An idler lever in a filament feed, 7 mm thick with a reamed 5 mm bore, has to swing freely through 6° about an M3 × 20 screw that also helps to hold the feed motor. The screw passes through a 5 mm plate into the motor's thread, which is 4.5 deep, and must be fully tightened without pinching the lever; 2,500 feeds are made a year.

Something has to carry the screw's force past the lever, so I put a bush through the lever's bore and clamp that. Its journal is 4.94 across, 0.06 under the bore, and 7.7 long, which leaves the 7 mm lever 0.7 of end play.

A 6.4 mm collar keeps the lever on and gives the screw's 5.5 mm head a full seat. The collar is 3.3 thick for the screw's sake: with 11 mm of bush and 5 of plate, an M3 × 20 enters the motor by 4 mm and can't bottom in the 4.5 mm thread.

Brass C360 runs well against the lever without oil and turns quickly from bar in one chucking. The wall round the 3.2 mm bore is 0.87 mm. A screw force of 1 kN puts about 90 MPa on it, which it stands.

The model, in build123d:

```python
"""Pivot bush."""

from collections import namedtuple
from build123d import *

LEAD_IN = 0.5
DISC_W = 6  # width of the disc cutter
PITCH = {3: 0.5, 4: 0.7, 5: 0.8, 6: 1, 8: 1.25, 10: 1.5, 12: 1.75, 16: 2, 20: 2.5}
FINE_PITCH = {10: 1, 16: 1.5, 25: 1.5}
ON_FACE = (Align.CENTER, Align.CENTER, Align.MIN)
MIDDLE = ((0, 0),)
LEVER_T = 7


def rod(plane, d, z0, z1, at=MIDDLE, mode=Mode.ADD):
    with Locations(*[plane.location * Pos(u, v, z0) for u, v in at]):
        Cylinder(d / 2, z1 - z0, align=ON_FACE, mode=mode)


def hole(plane, d, z0, z1, at=MIDDLE):
    rod(plane, d, z0, z1, at, Mode.SUBTRACT)


def rounded(w, h, r=0, at=MIDDLE):
    with BuildSketch(mode=Mode.PRIVATE) as outline:
        with Locations(*at):
            RectangleRounded(w, h, r) if r else Rectangle(w, h)
    return outline.sketch


def oblong(w, h, at=MIDDLE, angle=90):
    """A key, keyseat or slot that lies along the second coordinate, or at another angle to the first."""
    with BuildSketch(mode=Mode.PRIVATE) as outline:
        with Locations(*at):
            SlotOverall(h, w, angle)
    return outline.sketch


def polygon(points, r=0):
    with BuildSketch(mode=Mode.PRIVATE) as outline:
        with BuildLine():
            Polyline(*points, close=True)
        make_face()
        if r:
            fillet(outline.vertices(), r)
    return outline.sketch


def prism(plane, outline, z0, z1, mode=Mode.ADD):
    extrude(plane.offset(z0) * outline, z1 - z0, dir=plane.z_dir, mode=mode)


def spin(plane, profile, r=0, mode=Mode.ADD):
    """Revolves (radius, z) points about the plane's z; a third number rounds that corner."""
    with BuildSketch(mode=Mode.PRIVATE) as half:
        add(polygon([p[:2] for p in profile], r))
        for p in profile:
            if len(p) > 2:
                fillet(half.vertices().sort_by_distance((*p[:2], 0))[0], p[2])
    revolve(plane.location * (Plane.XZ * half.sketch), Axis(plane.origin, plane.z_dir), mode=mode)


def machine(cuts):
    for c in cuts:
        if c.kind == "notch":
            start, end = (c.plane.from_local_coords(at) for at in c.at)
            prism(Plane(start, x_dir=c.plane.z_dir, z_dir=end - start), polygon([(-c.depth, 0), (c.depth, -c.size), (c.depth, c.size)]), 0, (end - start).length, Mode.SUBTRACT)
        elif c.kind == "shoulder":
            prism(c.plane, pierced(c.size + 2, (c.hollow, MIDDLE)), -c.depth - DISC_W, -c.depth, Mode.SUBTRACT)
        elif c.kind == "keyseat":
            prism(c.plane, oblong(*c.size, c.at), -c.depth, c.over, Mode.SUBTRACT)
        elif c.kind == "slot":
            prism(c.plane, oblong(*c.size, c.at, 0), -c.depth, c.over, Mode.SUBTRACT)
        elif isinstance(c.size, Sketch):
            prism(c.plane, c.size, -c.depth, c.over, Mode.SUBTRACT)
        elif isinstance(c.size, tuple):
            prism(c.plane, rounded(*c.size, at=c.at), -c.depth, c.over, Mode.SUBTRACT)
        else:
            hole(c.plane, c.size, -c.depth, c.over, c.at)
        if c.kind == "way":
            with Locations(*[c.plane.location * Pos(u, v, -c.depth) * Rot(180, 0, 0) for u, v in c.at]):
                Cone(c.size / 2, 0, 0.3 * c.size, align=ON_FACE, mode=Mode.SUBTRACT)  # the drill's point
        if c.kind == "tap":
            hole(c.plane, tap_drill(c.size, c.fine), -c.depth - 2 * PITCH[c.size], -c.depth, c.at)
        sunk = {"seat": LEAD_IN, "tap": (c.hollow - c.size) / 2}[c.kind] if c.kind in ("seat", "tap") else 0
        if sunk > 0:
            with Locations(*[c.plane.location * Pos(u, v, -sunk) for u, v in c.at]):
                Cone(c.size / 2, c.size / 2 + sunk, sunk, align=ON_FACE, mode=Mode.SUBTRACT)


def pitch_of(m, fine=False):
    return (FINE_PITCH if fine else PITCH)[m]


def tap_drill(m, fine=False):
    return round(m - pitch_of(m, fine) + 0.01, 1)


Turned = namedtuple("Turned", "outside inside start edge", defaults=((), 0, LEAD_IN))


def contour(turned, inner=False):
    """The (radius, z) points of a turned piece's outside or bore, with every standing edge chamfered."""
    steps, way = (turned.inside, -1) if inner else (turned.outside, 1)
    points, z = [], turned.start
    for k, (d, length) in enumerate(steps):
        drops = [way * (d - steps[n][0]) / 2 if 0 <= n < len(steps) else 9 for n in (k - 1, k + 1)]
        low, high = (min(turned.edge, max(drop, 0)) if d > 2.5 else 0 for drop in drops)
        points += [(d / 2 - way * low, z), (d / 2, z + low), (d / 2, z + length - high), (d / 2 - way * high, z + length)]
        z += length
    return list(dict.fromkeys(points))


def turn(turned):
    outside = contour(turned)
    inside = contour(turned, True) or [(0, outside[0][1]), (0, outside[-1][1])]
    spin(Plane.XY, outside + inside[::-1])


PIVOT_BUSH = Turned(((4.94, LEVER_T + 0.7), (6.4, 3.3)), ((3.2, LEVER_T + 4),), edge=0.15)


def pierced(outline, *holes):
    """An outline less holes, each given as (diameter or shape, points)."""
    with BuildSketch(mode=Mode.PRIVATE) as flat:
        add(outline) if isinstance(outline, Sketch) else Circle(outline / 2)
        for d, at in holes:
            with Locations(*at):
                if isinstance(d, Sketch):
                    add(d, mode=Mode.SUBTRACT)
                else:
                    RectangleRounded(*d, mode=Mode.SUBTRACT) if isinstance(d, tuple) else Circle(d / 2, mode=Mode.SUBTRACT)
    return flat.sketch


turned = PIVOT_BUSH
cuts = ()

with BuildPart() as piece:
    turn(turned)
    machine(cuts)

result = piece.part
```
